Two of these end the hand tilt of a welding table, one at level and one at upright, so 400 a year.

Each stands on the inner face of a 10 mm steel upright that has an 8 mm hole at the pin's place. The cradle's end plate is 12 mm thick and swings past between 6.5 and 18.5 mm from that face. At the end of travel its straight edge must come to rest 7.5 mm from the hole's centre.

The worst case is a user leaning on the handwheel: 155 N·m about the tilt axis, met by a pin only 47 mm from it. The pin stays in place for the machine's life and is never adjusted.

155 N·m at 47 mm is 3.3 kN across the pin. The contact distance asks for a 15 mm diameter. I make the pin 18 mm long, which covers nearly all of the passing plate's thickness.

The force acts about 12 mm from the upright, so the root sees 3300 x 12.25 = 40 N·m and about 122 MPa. S355 carries that with a wide margin and welds readily.

The pin is turned off the bar. A spigot of 7.8 mm drops into the 8 mm hole and sets the position, while a fillet weld round the 15 mm body takes the load. The spigot is 9.5 mm long and so stays below the plate's far face. Small chamfers break the edges.

The part in CadQuery (millimetres):

```python
"""Stop pin."""

import cadquery as cq

EDGE = 0.5  # lead-in chamfer
LOOSE = 0.2  # play in a drilled, milled or printed place
STOP_D, STOP_L = 15, 18
STOP_SPIGOT, STOP_SPIGOT_L = 8, 9.5  # locates the pin for its fillet weld

spigot = (
    cq.Workplane("XY")
    .circle((STOP_SPIGOT - LOOSE) / 2)
    .extrude(-STOP_SPIGOT_L)
    .faces("<Z")
    .edges()
    .chamfer(EDGE)
)

pin = (
    cq.Workplane("XY")
    .circle(STOP_D / 2)
    .extrude(STOP_L)
    .edges("%CIRCLE")
    .chamfer(EDGE)
    .union(spigot)
)

result = pin
```
